- Limits a lock's shaft to a quarter turn.
- Datum: the shaft's axis.
- Sits on an 8 mm square with 0.8 mm corners, against the end of a 14.9 mm journal. A cam is screwed up against its other face.
- A fixed lug fills one quarter of a ring from 11.8 to 13.75 mm radius. Its two end faces are at right angles, each 3.2 mm off a parallel line through the axis. It overlaps the plate's depth by 1.7 mm.
- A wave washer, 20 mm outside, presses on the journal side with 50 N.
- Stops must bear 5 N m.
- A handle 65 mm long on the same shaft must come back to within 1 mm at its tip.
- The plate passes through a 29 mm wide opening.
- 100,000 a year.

Two opposite tabs give the quarter turn: half a turn between them, less the lug's quarter. Each tab is 6.4 mm wide, so its edges lie 3.2 mm off the axis and land flat on the lug's faces.

The tabs reach 14.2 mm radius, past the lug but inside the opening. At 12.8 mm, 5 N m is 390 N. A tab's root, 6.4 x 2 mm, sees 30 MPa in shear, and the contact about 120 MPa. Plain S355 of 2 mm is ample, pierced and blanked in one compound stroke and zinc plated.

The disc between the tabs is 23 mm across. It carries the whole wave washer and clears the lug by 0.3 mm.

Play on the square matters most, as it moves the handle. The hole is 8.05 mm, so the play is 0.025 / 3.2, or 0.45 degrees each way: 0.5 mm at the handle's tip.

The model, in CadQuery:

```python
"""Stop plate."""

import cadquery as cq

SQUARE, SQUARE_R = 8, 0.8
SNUG = 0.05
STOP_T = 2
STOP_D = 23
TAB_W = 6.4
TAB_R = 14.2
TAB_CORNER = 0.5

# the two tabs meet the lug in turn
tabs = (
    cq.Workplane("XY")
    .rect(3 * TAB_R, TAB_W)
    .extrude(STOP_T)
    .rotate((0, 0, 0), (0, 0, 1), 45)
    .intersect(cq.Workplane("XY").circle(TAB_R).extrude(STOP_T))
)

square = (
    cq.Workplane("XY")
    .rect(SQUARE + SNUG, SQUARE + SNUG)
    .extrude(STOP_T)
    .edges("|Z")
    .fillet(SQUARE_R)
)

result = (
    tabs.union(cq.Workplane("XY").circle(STOP_D / 2).extrude(STOP_T))
    .edges("|Z")
    .filter(lambda e: abs(e.Center().y) > 1)
    .fillet(TAB_CORNER)
    .cut(square)
)
```
